On the vertical 19 mm shaft of a servo motor, something must hold a reducer's wave generator at its right height. Measured from the motor's flange, the shaft's shoulder, 24 mm across, ends at 3 mm, and the wave generator's hub, 31.4 mm across, must start at 18 mm, where its 6 mm key also begins. An M6 screw in the shaft's end clamps the stack with about 10 kN; it turns at up to 170 rpm in grease, and 40 are needed a year.

The gap from 3 to 18 mm asks for a plain sleeve 15 mm long. It is turned from C45 bar, parted off and then faced to length, because that length sets how deep the wave generator sits in its gear.

The bore is 19.1 mm, which slides over the 19 mm shaft without rattling far off centre. The outside is 28 mm: wider than the 24 mm shoulder, so the shoulder bears fully, and narrower than the hub.

The smallest contact is on the shoulder, between 19.7 and 24 mm, about 148 mm². At 10 kN that is 68 MPa, which C45 takes without creeping, so the screw keeps its tension. Aluminium would also carry it, but steel grows with the shaft as the drive warms.

All four edges have 0.3 mm chamfers, so no burr holds the faces apart. The key starts where the sleeve ends, so it needs no keyway.

The model, in OpenSCAD:

```openscad
// Shaft spacer. Its lower face is on z = 0, which is the shaft's shoulder, 3 mm above the motor's flange.

$fn = 96;

eps = 0.01;

WAVE_CUP = 23.8;
WAVE_HUB_L = 20.2;
OUTPUT_Z = 62;
WAVE_Z = OUTPUT_Z - WAVE_CUP;
DIAL_SERVO_SHAFT = 19;
COLLAR_Z = 3;
SPACER_D = 28;

// A turned ring with a lead-in chamfer at each corner.
module ring(bore, od, t, edge = 0.5) {
    rotate_extrude()
        translate([bore / 2, 0])
            chamfered_rectangle([(od - bore) / 2, t], edge);
}

module chamfered_rectangle(size, edge) {
    hull() {
        translate([edge, 0])
            square([size.x - 2 * edge, size.y]);
        translate([0, edge])
            square([size.x, size.y - 2 * edge]);
    }
}

module shaft_spacer() {
    ring(DIAL_SERVO_SHAFT + 0.1, SPACER_D, WAVE_Z - WAVE_HUB_L - COLLAR_Z, 0.3);
}

shaft_spacer();
```
